- A cart's tow handle hangs in a folded steel tongue that steers the front wheels. This part closes the tongue's top and passes the steering on.
- Datum: the vertical steering pivot; x points to the cart.
- It lies on two upright ears, 4.76 mm thick and 54.5 mm apart inside, whose tops are flat from x = −78 to −44.
- The pivot pin is 16 mm round and has a 12.4 mm square drive, whose corners keep the pin's round.
- Two tie rods hang on M6 screws at x = 80, y = ±14.
- Fixed 12 mm stop pins stand at x = 40.4, y = ±47. Steering must end on them at 22° each way.
- The handle is a 28.6 mm tube, hinged at x = −68, 22.2 mm below this part's underside. It must stop at 75° above level.
- Worst load: 200 N sideways at the grip, 0.98 m from the pivot, against a stop.
- 100 a year, outdoors.

One flat plate can do all four jobs, so I laser-cut it from 4.76 mm S235, which welds readily to the steel ears. Bare, it would rust outdoors, so it is painted together with the tongue after welding.

It is 59 mm wide over the ears, reaching to the middle of each one's thickness and leaving a ledge for the weld. From there it narrows to a tail 45 mm wide. The tail's straight edges meet the stop pins at 22°, so no separate stop is needed.

The weakest place is the pivot, where the square hole is cut. The side load gives 200 × 0.98 = 196 N m. On a section of 45 × 4.76 mm less the 12.6 mm hole that is about 125 MPa, roughly half of yield.

A round-ended notch, 30 mm wide, lets the handle rise between the ears. Its end lies at x = −59, where the tube meets it at 75°.

The model, in FreeCAD:

```python
"""Tongue bridge."""

import math
import FreeCAD as App
import Part
from FreeCAD import Vector

HANDLE_RISE = 75
PLATE = 4.76
PIN = 16
BUSH_LIP = 1
SLEEVE_TOP = 100
LINK_LOW = SLEEVE_TOP + BUSH_LIP + 0.2
TONGUE_LOW = 52
DRIVE_SQUARE = 12.4
BRIDGE_BACK = -76
TONGUE_ARM = 80
TONGUE_PINS = 14
TONGUE_TAIL = 92
EAR_GAP = 54.5
EAR_FROM = -44
EAR_TOP = LINK_LOW - TONGUE_LOW
TONGUE_HALF = EAR_GAP / 2 - PLATE
HANDLE_X, HANDLE_Z = -68, 79
HANDLE_D = 28.575


def polar(radius, degrees):
    return radius * math.cos(math.radians(degrees)), radius * math.sin(math.radians(degrees))


def outline(corners, thickness):
    """A polygon; a corner's third number is its radius."""
    points = [Vector(c[0], c[1], 0) for c in corners]
    plate = Part.Face(Part.makePolygon([*points, points[0]])).extrude(Vector(0, 0, thickness))
    for x, y, radius in (c for c in corners if len(c) > 2):
        middle = Vector(x, y, thickness / 2)
        plate = plate.makeFillet(radius, [e for e in plate.Edges if e.CenterOfMass.distanceToPoint(middle) < 0.01])
    return plate


def flatted_hole(d, width, height, depth):
    hole = Part.makeCylinder(d / 2 + 0.1, depth)
    flats = Part.makeBox(width + 0.2, height + 0.2, depth, Vector(-width / 2 - 0.1, -height / 2 - 0.1, 0))
    return hole.common(flats)


HANDLE_PIVOT_H = HANDLE_Z - TONGUE_LOW


def make_tongue_bridge():
    """It closes the tongue into a fork round its pivot; its tail works the tie rods, and its notch stops the raised handle."""
    cos, sin = polar(1, HANDLE_RISE)
    stop, half, notch = HANDLE_X + (HANDLE_D / 2 - cos * (EAR_TOP - HANDLE_PIVOT_H)) / sin, (EAR_GAP + PLATE) / 2, 30
    side = [(BRIDGE_BACK, half, 2), (EAR_FROM, half), (EAR_FROM / 2, TONGUE_HALF), (TONGUE_TAIL, TONGUE_HALF, 8)]
    bridge = outline([*[(c[0], -c[1], *c[2:]) for c in side], *side[::-1]], PLATE)
    bridge = bridge.cut(flatted_hole(PIN, DRIVE_SQUARE, DRIVE_SQUARE, PLATE))
    for y in (TONGUE_PINS, -TONGUE_PINS):
        bridge = bridge.cut(Part.makeCylinder(3.1, PLATE, Vector(TONGUE_ARM, y, 0)))

    r = notch / 2
    a, b = Vector(stop - 2 * notch, -r, 0), Vector(stop - r, -r, 0)
    c, d = Vector(stop - r, r, 0), Vector(stop - 2 * notch, r, 0)
    slot = Part.Wire([
        Part.LineSegment(a, b).toShape(),
        Part.Arc(b, Vector(stop, 0, 0), c).toShape(),
        Part.LineSegment(c, d).toShape(),
        Part.LineSegment(d, a).toShape(),
    ])
    return bridge.cut(Part.Face(slot).extrude(Vector(0, 0, PLATE)))


result = make_tongue_bridge()
Part.show(result)
```
